Gas struts hold up an engine hood. At the hood's end each strut turns on a screw, and this piece carries that screw under the hood's steel rail. Two per machine, 60 a year.

Datum: the strut's pivot axis, at the strut's outer side face.

- Rail: flat underside 33.6 mm above the axis with the hood shut. It reaches from 35 mm inside the datum to 25 mm outside it.
- A frame wall stands 30 mm outside the datum.
- Shoulder screw: 20 mm shoulder, 20 mm long, through the strut's eye; M16 thread, 18 mm long, pointing outward.
- Strut eye: 38 mm in diameter.
- Force: 1,000 N, changing direction as the hood opens by 32 degrees.
- Heat and dust from the engine bay.

Stress hardly matters here; the screw's thread does. It is 18 mm long, and a nut so close to the wall would be hard to hold, so the lug itself is the nut. I cut it from 19 mm S355 plate, which takes the whole thread and leaves 11 mm to the wall. The shoulder seats against its face, so the strut stays free to turn.

Round the M16 hole the lug has a 24 mm radius, which leaves 16 mm of steel. Its flanks run up to a 56 mm root that is welded under the rail. The strut pushes 10 mm beside the lug's face, so at worst it bends the root with 1,000 N x 19.5 mm. Over 56 x 19² / 6 mm3 that is 6 MPa. The outline is plasma-cut, and the hole is drilled and tapped.

CAD program (CadQuery, mm):

```python
"""Strut lug, drawn lying flat: the origin is the datum, x points up to the rail and z outward to the wall."""

import math
import cadquery as cq


def sin(a):
    return math.sin(math.radians(a))


def cos(a):
    return math.cos(math.radians(a))


T6 = 6.35
T19 = 19.05
SILL = [(400, 1115), (2980, 1765), (3985, 1425), (4075, 1290), (5600, 1290)]
BOND = 10
HOOD_HINGE = (5040, 1240)


def eye_outline(radius, reach, half_base):
    """A lug: round about the origin, with flanks that run straight to a base at x = reach."""
    turn = math.degrees(math.atan2(half_base, reach) + math.acos(radius / math.hypot(reach, half_base)))
    x, y = radius * cos(turn), radius * sin(turn)
    return (
        cq.Workplane("XY")
        .moveTo(x, -y)
        .lineTo(reach, -half_base)
        .lineTo(reach, half_base)
        .lineTo(x, y)
        .threePointArc((-radius, 0), (x, -y))
        .close()
    )


hole = 16

lug = (
    eye_outline(24, SILL[-1][1] - BOND - T6 - HOOD_HINGE[1], 28)
    .extrude(T19)
    .faces(">Z")
    .workplane(origin=(0, 0, 0))
    .hole(hole)
)

result = lug
```
